One shaft joins a gimbal's roll motor to the arm that carries the camera. Positions run along the shaft from the motor's mounting face, plus toward the motor, in mm.

- Rotor can: a 2.5 mm hole from 10.3 to 11.8, joined for good.
- Motor bearing: 4 mm bore, inner ring ending at 9.3, bonded.
- Output bearing: 4 mm bore, centred at −8.6. The shaft must slide through it during assembly.
- Angle sensor from −4.1 to −6.2, turned by a flat 1.5 from the axis.
- The arm's D-shaped hub, from −10.6 to −15.9, slides on. An M2.5 set screw at −13.1 holds it, and the arm must stay on if that screw eases.
- Handling bends the shaft with up to 850 N·mm beyond the output bearing.
- 20,000 a year.

The shaft has to slide through a bearing and a hub, yet carry 850 N·mm on a 4 mm section. Stainless 420 is turned, milled, hardened and ground to 3.98 mm.

A 4.8 mm collar, 1 mm long, fills the space between the bearing's ring and the can, so it sets the can's height. Above it a 2.53 mm spigot is pressed into the 2.5 mm hole.

One flat, 1.5 mm from the axis, runs from −2.7 to the tip. It turns the sensor and clocks the hub, so both always agree.

A notch 3.6 mm long and 0.5 mm deep is cut into the flat at −13.1. The set screw's tip stands in it, so a screw that has eased by up to one turn still can't let the arm slide off. At 0.45 mm a turn the tip is clear of the notch after about 1.1 turns, and then nothing holds the arm, so the screw must go in with threadlocker. The notch is the weakest section: 850 N·mm over 3.8 mm³ gives about 225 MPa, far below what hardened 420 yields at. A chamfer at the tip leads it in.

The part in FreeCAD (millimetres):

```python
"""Roll shaft."""

import math

import FreeCAD as App
import Part
from FreeCAD import Vector

EAR_TOP = 27.2  # the bracket's ears, from the tray's middle
AXIS_Z = EAR_TOP  # roll and pitch axes
HEADROOM = 2.5  # added to the yaw arm, so that tray and camera clear the lower plate on the roll stop
PITCH_X, ROLL_Y, YAW_Z = -35, 27.7, AXIS_Z + 46.2 + HEADROOM  # the motor's side of each driver board
LEAD_IN, EDGE = 0.3, 0.2  # chamfers of bores, and of small turned pieces
HUB_NOSE = 0.3
SHAFT_NOTCH_L, SHAFT_NOTCH = 3.6, 0.5
CAN_TOP = 11.8
CENTRE_HOLE = 1.4
CAN_END = 1.5
TUBE_TOP = 8.7
FLANGE_T = 0.6  # MF74ZZ, 108 N static
OUTPUT_W, OUTPUT_FLANGE_T = 4, 1  # F684ZZ, 225 N static
BEARING_WALL = 2.6
SHAFT_D, JOURNAL_D, COLLAR_D, SPIGOT_D = 4, 3.98, 4.8, 2.53  # the journal slides through bearings and hubs, the spigot is pressed into the can
FLAT, FLAT_FROM = 1.5, -2.7  # for the sensor and the hub
LID_H = 2.9
PLATE_T = 2
YAW_BOARD_T = 1
YAW_LID_H = 5
CUP_COVER_H = 9.5
BEAM_GAP = 1
BAND_FRONT = 14.7
ROOT_SCREW_Y = 17.5
TRAY_X = 15
CHEEK_X = -31.9
CHEEK_T = 2.2
HUB_SCREW = 1.5  # between the cheek and the ribbon's coil
PLATE_TOP = YAW_Z - YAW_BOARD_T
PLATE_BOTTOM = PLATE_TOP - PLATE_T
EYE_FOOT = BEAM_GAP - CUP_COVER_H + BEARING_WALL + OUTPUT_FLANGE_T  # the eye's nose, from the beam's top
EYE_SCREW_Z = (EYE_FOOT + HUB_NOSE) / 2
PITCH_SCREW_X = TRAY_X + CHEEK_X - HUB_SCREW
SHAFT_REACH = {  # from the motor's mounting face to the shaft's tip
    "yaw": YAW_Z + YAW_LID_H - (PLATE_BOTTOM - BEAM_GAP + EYE_FOOT - OUTPUT_W),
    "roll": ROLL_Y + LID_H - BAND_FRONT,
    "pitch": TRAY_X + CHEEK_X + CHEEK_T - LEAD_IN - PITCH_X + LID_H,
}
NOTCH_REACH = {  # and to the middle of its notch
    "yaw": YAW_Z + YAW_LID_H - (PLATE_BOTTOM - BEAM_GAP + EYE_SCREW_Z),
    "roll": ROLL_Y + LID_H - ROOT_SCREW_Y,
    "pitch": PITCH_SCREW_X - PITCH_X + LID_H,
}


def turned(*points):
    """A solid of revolution about z through (diameter, z) points."""
    profile = [Vector(d / 2, 0, z) for d, z in points]
    face = Part.Face(Part.makePolygon(profile + profile[:1]))
    return face.revolve(Vector(0, 0, 0), Vector(0, 0, 1), 360)


joint = "roll"

tip, collar, ceiling = -SHAFT_REACH[joint], TUBE_TOP + FLANGE_T, CAN_TOP - CAN_END
shaft = turned((0, tip), (JOURNAL_D - 2 * LEAD_IN, tip), (JOURNAL_D, tip + LEAD_IN), (JOURNAL_D, collar), (COLLAR_D, collar), (COLLAR_D, ceiling), (SPIGOT_D, ceiling),
               (SPIGOT_D, CAN_TOP - EDGE), (SPIGOT_D - 2 * EDGE, CAN_TOP), (CENTRE_HOLE, CAN_TOP), (0, CAN_TOP - CENTRE_HOLE / 2))


def point(x, z):
    """A point of the flat's profile, on the near side of the shaft."""
    return Vector(x, -SHAFT_D, z)


def corner(x, z, side):
    """A rounded corner about (x, z), from +x to the given side in z."""
    r = SHAFT_NOTCH
    return Part.Arc(point(x + r, z), point(x + r * math.sqrt(0.5), z + side * r * math.sqrt(0.5)), point(x, z + side * r)).toShape()


# the flat and its notch, in one profile
notch_low = -NOTCH_REACH[joint] - SHAFT_NOTCH_L / 2
notch_high = -NOTCH_REACH[joint] + SHAFT_NOTCH_L / 2
outside, below = -FLAT - SHAFT_D, tip - 1
floor = SHAFT_NOTCH - FLAT
profile = Part.Wire([
    Part.makeLine(point(outside, below), point(-FLAT, below)),
    Part.makeLine(point(-FLAT, below), point(-FLAT, notch_low)),
    corner(-FLAT, notch_low + SHAFT_NOTCH, -1),
    Part.makeLine(point(floor, notch_low + SHAFT_NOTCH), point(floor, notch_high - SHAFT_NOTCH)),
    corner(-FLAT, notch_high - SHAFT_NOTCH, 1),
    Part.makeLine(point(-FLAT, notch_high), point(-FLAT, FLAT_FROM - SHAFT_NOTCH)),
    corner(-FLAT - SHAFT_NOTCH, FLAT_FROM - SHAFT_NOTCH, 1),
    Part.makeLine(point(-FLAT - SHAFT_NOTCH, FLAT_FROM), point(outside, FLAT_FROM)),
    Part.makeLine(point(outside, FLAT_FROM), point(outside, below)),
])
flat = Part.Face(profile).extrude(Vector(0, 2 * SHAFT_D, 0))

result = shaft.cut(flat).removeSplitter()
Part.show(result)
```
